- Keeps a strapped 100 g battery from sliding on the carbon roof of a racing quadcopter, and cushions it.
- Origin at the board stack's centre, x along the craft, mm.
- The roof has two windows to leave open. One is a cross with quarter corners (0, 3.2), (3, 5.1), (10.3, 6.3), (10.3, 4.2), (2.7, 0), mirrored about both axes. The other is a kite: (11, 0), (14, ±3.6), (22.3, 0).
- Strap slots start at y = ±9.85, from x = -8.6 to 7.
- Screw heads may stand on the roof: 5.7 across and 1.65 high at (-19.5, 0); 3.8 across at (-20, ±10.2) and (21.5, ±8.2).
- An antenna socket's hole begins at x = 26.4. Two cable tie slots begin at x = 23.6, from y = ±3.55 to ±5.05.
- The battery presses with 6.5 N. Wet grass, hard landings.
- 2,000 a year.

Grip and cushioning call for a soft sheet, and wet grass for one that doesn't soak, so the pad is closed-cell EPDM foam with an adhesive back, which needs no fasteners in the roof.

It is 4 mm thick, to keep the battery off the 1.65 mm screw head that may stand under it. With about 570 mm² of foam, 6.5 N is only 11 kPa, so it should compress little in flight.

A hard landing sets the thickness. A fall at 3 m/s that the ground stops in 10 mm presses the battery down with 45 N, or 79 kPa, and soft closed-cell foam gives a quarter at 35 to 60 kPa. A 2 mm pad would then be 1.5 mm thick or less, and the steel head would dent the lithium battery, which can catch fire. On 4 mm the battery rests 2.35 mm above the large head, and as 79 kPa squeezes such foam by less than half, at least 0.35 mm of that gap is left on landing.

The outline is about 43 x 19 mm. At 9.6 mm from the centreline its sides stay 0.25 mm inside the strap slots. A notch at the front clears the large screw head, and cut-away corners clear the four small ones. The rear ends at about x = 23.4, short of the tie slots and the antenna socket.

Both roof windows are repeated in the pad. That leaves narrow strips, such as the 2.3 mm web behind the kite, which are too fine for a steel-rule die. The pad is therefore laser-cut, windows first, while the sheet still holds the foam steady. The foam must contain no neoprene or PVC, which give off hydrogen chloride under the laser.

CAD program (FreeCAD, mm):

```python
"""Battery pad."""

import math

import FreeCAD as App
import Part
from FreeCAD import Vector

UP = Vector(0, 0, 1)
PAD_T = 4  # squeezed by nearly half on a hard landing, it still keeps the battery off a 1.65 high screw head


def flipped(corners):
    """The same corners on the other side of the x axis, in reverse order."""
    return [(x, -y, r) for x, y, r in reversed(corners) if y]


def turned_round(corners):
    """The same corners on the other side of the y axis, in reverse order."""
    return [(-x, y, r) for x, y, r in reversed(corners) if x]


def kite(front, shoulder, rear, half_width, r=0.8):
    """Half of a four-cornered window on the x axis."""
    return [(front, 0, r), (shoulder, half_width, r), (rear, 0, r)]


CROSS_QUARTER = [(0, 3.2, 1), (3, 5.1, 6), (10.3, 6.3, 0.9), (10.3, 4.2, 0.9), (2.7, 0, 0.4)]
CROSS = turned_round(CROSS_QUARTER) + CROSS_QUARTER
BATTERY_KITE = kite(11, 14, 22.3, 3.6)
PAD_OUTLINE = [
    (-16, 2.4, 2.8), (-20, 3.6, 0.5), (-20, 7.2, 0.5), (-17.5, 9.6, 0.5),
    (18.8, 9.6, 0.5), (18.4, 6, 2.7), (22.4, 5, 2), (23.7, 0, 10),
]


def profile(corners):
    """The face inside a ring of corners, each rounded to its own radius."""
    points = [Vector(x, y, 0) for x, y, _ in corners]
    arcs = []
    for i, (_, _, r) in enumerate(corners):
        corner = points[i]
        back = (points[i - 1] - corner).normalize()
        ahead = (points[(i + 1) % len(points)] - corner).normalize()
        half_angle = back.getAngle(ahead) / 2
        setback = r / math.tan(half_angle)
        middle = corner + (back + ahead).normalize() * (r / math.sin(half_angle) - r)
        arcs.append((corner + back * setback, middle, corner + ahead * setback))

    edges = []
    for i, (start, middle, end) in enumerate(arcs):
        edges.append(Part.LineSegment(arcs[i - 1][2], start).toShape())
        edges.append(Part.Arc(start, middle, end).toShape())
    return Part.Face(Part.Wire(edges))


def symmetric(half):
    """The face of an outline that is mirrored about the x axis."""
    return profile(half + flipped(half))


pad = symmetric(PAD_OUTLINE).extrude(UP * PAD_T)
for window in (CROSS, BATTERY_KITE):
    pad = pad.cut(symmetric(window).extrude(UP * PAD_T))

result = pad
Part.show(result)
```
